This part is the load surface and both long sides of an indoor transport cart, 120 a year, and carries 200 kg that may all stand in one bay of the frame beneath it. Measured from the centre of the deck's top, the frame is 1,194 mm long and reaches Y ±343, with 40 mm wide tubes lengthways at Y ±158 and across at X -485, -150, 150, 460 and 544, the one at 460 only between the two lengthways tubes; end plates close both ends, and wheel hubs limit the width to 740 mm. The +Y side takes a control recess of 250 x 72 mm inside, with 2 mm walls, at X 310, and 22 mm threaded barrels at X -250 and 500, all centred 56 mm down, while caster plates reach Y ±335 at 110 mm down and must seat freely.

The largest bay is 295 x 276 mm. With 200 kg spread over it, a 3 mm sheet supported at its edges sees about 65 MPa and sags 1.2 mm; 2 mm would sag about 4 mm. So I take 3 mm S235, laser cut and folded on the press brake from one blank, which leaves no seam along the load edges.

The section is 700 mm wide with 110 mm skirts, deep enough to cover the recess, whose lower wall ends 94 mm down. Each skirt ends in an inward return that stiffens its free edge. The return is only 14 mm wide, so its tip at Y 336 leaves 1 mm to the caster plates. Bends have a 3 mm inside radius. The skin is 1,194 mm long, level with the frame's ends. The +Y skirt has a 250 x 72 mm window with 3 mm corners and two 22.3 mm holes, all cut flat before bending.

The model, in CadQuery:

```python
"""Deck skin."""

import cadquery as cq

DECK_L, DECK_W, DECK_TOP, SKIRT = 1200, 700, 335, 110
SKIN, RETURN = 3, 14  # sheet (also its bend radius); flange under each long skirt, clear of the caster plates
SKIN_L = DECK_L - 2 * SKIN
PANEL_Z, PANEL_HOLE = 279, 22.3  # IEC 60947-5-1 mounting holes
PAN_H = 72
SIDE_PAN_X = 310
SIDE_PAN_L = 250
ANTENNA_X = -250
SIDE_STOP_X = 500


def make_deck_skin():
    half, tip = DECK_W / 2, DECK_W / 2 - RETURN
    skin = (
        cq.Workplane("YZ")
        .center(0, -SKIRT / 2)
        .rect(DECK_W, SKIRT)
        .extrude(SKIN_L / 2, both=True)
        .edges("|X")
        .fillet(2 * SKIN)
    )
    cavity = (
        cq.Workplane("YZ")
        .center(0, -SKIRT / 2)
        .rect(DECK_W - 2 * SKIN, SKIRT - 2 * SKIN)
        .extrude(SKIN_L / 2, both=True)
        .edges("|X")
        .fillet(SKIN)
    )
    mouth = (
        cq.Workplane("YZ")
        .center(0, -SKIRT + SKIN)
        .rect(2 * tip, 2 * SKIN)
        .extrude(SKIN_L / 2, both=True)
    )
    side = cq.Workplane("XZ", origin=(0, half, PANEL_Z - DECK_TOP))
    window = (
        side.center(SIDE_PAN_X, 0)
        .rect(SIDE_PAN_L, PAN_H)
        .extrude(SKIN)
        .edges("|Y")
        .fillet(SKIN)
    )
    holes = (
        cq.Workplane("XZ", origin=(0, half, PANEL_Z - DECK_TOP))
        .pushPoints([(x, 0) for x in (ANTENNA_X, SIDE_STOP_X)])
        .circle(PANEL_HOLE / 2)
        .extrude(SKIN)
    )
    return skin.cut(cavity).cut(mouth).cut(window).cut(holes)


result = make_deck_skin()
```
